A driven wheel on a cleanroom vehicle needs its running surface. The aluminium rim is a cylinder, 134 mm in diameter and 40 wide, and its axle has to run 75 mm above the floor. The wheel carries 292 N at rest and up to 340 N over bumps. Through it pass 8 Nm continuously and 14 Nm for a few seconds. The floor is smooth, dry or freshly mopped, and must not be marked or dusted. The vehicle also turns on the spot, which scrubs the surface sideways. We need 100 a year.

Axle height and rim leave a layer 8 mm thick: 150 mm outside, 134 inside. Polyurethane suits it, since it grips a smooth floor and wears slowly when scrubbed; how much it sheds is to be tested. At 8 Nm the tread pulls with 107 N, which under 292 N needs a friction of 0.37; where a wet floor gives less, the wheel slips. The peak of 14 Nm pulls with 187 N and would need 0.64. A dry floor gives about 0.6, so even there the wheel slips from 13 Nm, and the last 1 Nm of the peak can't be used. A spinning tread would also dust the floor, so the motor's driver must be limited to 12 Nm at the wheel, which pulls with 160 N and needs 0.55.

I mould it straight onto the rim, so there is no separate ring to creep round. The bond is lightly loaded: 14 Nm at 67 mm radius is 209 N, spread over 16,800 mm², or 0.012 MPa. The tread covers the rim's full 40 mm. Both outer edges have a 4 mm radius, so they don't dig in or chip during a turn, and 32 mm of flat tread remains.

CAD program (CadQuery, mm):

```python
"""Tyre."""

import cadquery as cq

WHEEL_D = 150
WHEEL_W = 40
RIM_D = 134

result = (
    cq.Workplane("XY")
    .circle(WHEEL_D / 2)
    .extrude(WHEEL_W)
    .edges("%CIRCLE")
    .fillet(4)
    .faces("<Z")
    .workplane(origin=(0, 0, 0))
    .circle(RIM_D / 2)
    .cutThruAll()
)
```
